- Job: the floor of a slide-in mains power module; it carries the circuit board and is the main earth point.
- Datum: x from the centre, y back from the front panel's outer face, z up from the module's underside.
- Board: underside at z = 6, M3 screws from above at (-48, 24), (48, 24), (48, 104), (-48, 104) and (-22, 104).
- Output connector: sits over the last two screws; its plug pushes forward with up to 40 N at z = 14.6.
- Front panel: a 1 mm bottom flange, 114 wide, fills z = 0 to 1 back to y = 13. M3 screws come up through it at x = ±48, y = 7.5.
- Cover: inner side faces 113 apart, M3 screws through them at y = 104.5, z = 10. Air slots begin at z = 15.5. Rear wall's inner face at y = 111.
- Earth: M4 ring lug at (24, 25).
- Indoors, 55 C inside. 4,000 a year.

The tray has to hold threads on three faces and still lie flush with the front panel's flange. I use 1 mm galvanised steel, laser cut and folded into a U. Zinc gives the earth lug a bare metal seat, and ten round holes need no punching tools.

The U is 112.6 mm wide, 0.2 mm clear of the cover each side. Its sides are 15 mm high: enough to carry nuts at z = 10, and 0.5 mm short of the air slots. The floor stops at y = 110.7, 0.3 mm from the rear wall.

At the front a lip steps up by one sheet over 4.7 mm, with a slit at each end, so the flange fits beneath it. The step and the lower bends of the tray's sides start at y = 13.3, 0.3 mm behind the flange's end. At y = 13 the bends would butt against it, with no gap for cutting and folding tolerance.

A 1 mm sheet holds only two turns of an M3 thread, so the 4.2 mm holes take clinched nuts and standoffs. The plug's push acts 13.6 mm above the floor. Shared by the board over posts 80 mm apart, that adds about 40 x 13.6 / 80 = 7 N up at the rear and down at the front.

The part in CadQuery (millimetres):

```python
"""Tray."""

from math import radians, tan
import cadquery as cq

T, BEND_R, SEAM = 1, 1, 0.3  # sheet, inside radius, gap at the seams
CASE_W = 115
CASE_D = 112
LIP_IN, LIP_FRONT = 3, 2  # lip over the front panel's flange: in from the sides and from the front
STEP_ANGLE = 12  # a shallow step up to the lip, with a relief slit at each end
TRAY_SIDE, LAP_GAP = 15, 0.2  # the tray's sides lap inside the cover's and back them
FRONT_SCREW_Y = 7.5
BOTTOM_SCREW_X = 48
SIDE_SCREW_Y, SIDE_SCREW_UP = 104.5, 10
CLINCH_HOLE = 4.2
FLANGE_D = 13
POST_X = 48
POST_FRONT = 24
POST_REAR = 104
STUD_D, STUD_AT = 4, (24, 25)  # clinched M4 stud for the earth lug
OUTPUT_AT = (-35, 97)
EAR_X = 13
BEND_OUT = BEND_R + T
STEP_TANGENT = (BEND_R + T / 2) * tan(radians(STEP_ANGLE / 2))
STEP_FOOT = FLANGE_D + SEAM + STEP_TANGENT  # the step starts one gap behind the flange
STEP_HEAD = STEP_FOOT + T / tan(radians(STEP_ANGLE))
SLIT_END = STEP_HEAD + T / 2
WALL_Y = CASE_D - T - SEAM  # where the sides and the tray's floor end
TRAY_W = CASE_W - 2 * (T + LAP_GAP)
FRONT_POSTS = [(x, POST_FRONT) for x in (-POST_X, POST_X)]
BOARD_POSTS = [*FRONT_POSTS, (POST_X, POST_REAR)]
EAR_POSTS = [(OUTPUT_AT[0] + x, POST_REAR) for x in (-EAR_X, EAR_X)]
POSTS = BOARD_POSTS + EAR_POSTS


def channel_block(width, bottom, radius):
    """A block along the tray, its two lower edges rounded."""
    return (
        cq.Workplane("XZ", origin=(0, WALL_Y, bottom))
        .rect(width, TRAY_SIDE, centered=(True, False))
        .extrude(WALL_Y - T - SEAM)
        .edges("|Y and <Z")
        .fillet(radius)
    )


def stepped_lip():
    """The lip in front, one sheet above the floor, with its step down."""
    miter = T / 2 * tan(radians(STEP_ANGLE / 2))
    foot_top, foot_under = (STEP_FOOT + miter, 2 * T), (STEP_FOOT - miter, T)
    head_top, head_under = (STEP_HEAD + miter, T), (STEP_HEAD - miter, 0)
    lip = (
        cq.Workplane("YZ")
        .polyline([
            (LIP_FRONT, T), foot_under, head_under, (SLIT_END, 0),
            (SLIT_END, T), head_top, foot_top, (LIP_FRONT, 2 * T),
        ])
        .close()
        .extrude(TRAY_W / 2 - LIP_IN, both=True)
    )
    for corner, radius in (
        (foot_top, BEND_OUT),
        (foot_under, BEND_R),
        (head_top, BEND_R),
        (head_under, BEND_OUT),
    ):
        lip = lip.edges(cq.selectors.NearestToPointSelector((0, *corner))).fillet(radius)
    return lip


# a U, open side up, with a stepped lip in front
tray = channel_block(TRAY_W, 0, BEND_OUT).cut(channel_block(TRAY_W - 2 * T, T, BEND_R))
tray = (
    tray
    .cut(cq.Workplane("XY").box(TRAY_W, FLANGE_D + SEAM, BEND_OUT, centered=(True, False, False)))
    .cut(cq.Workplane("XY").box(TRAY_W - 2 * BEND_OUT, SLIT_END, T, centered=(True, False, False)))
    .union(stepped_lip())
)

lip_screws = [(x, FRONT_SCREW_Y) for x in (-BOTTOM_SCREW_X, BOTTOM_SCREW_X)]
clinch_holes = (
    cq.Workplane("XY")
    .pushPoints(POSTS + lip_screws)
    .circle(CLINCH_HOLE / 2)
    .extrude(2 * T)
)
side_holes = (
    cq.Workplane("YZ")
    .center(SIDE_SCREW_Y, SIDE_SCREW_UP)
    .circle(CLINCH_HOLE / 2)
    .extrude(TRAY_W, both=True)
)
stud_hole = cq.Workplane("XY").center(*STUD_AT).circle(STUD_D / 2).extrude(T)

result = tray.cut(clinch_holes).cut(side_holes).cut(stud_hole)
```
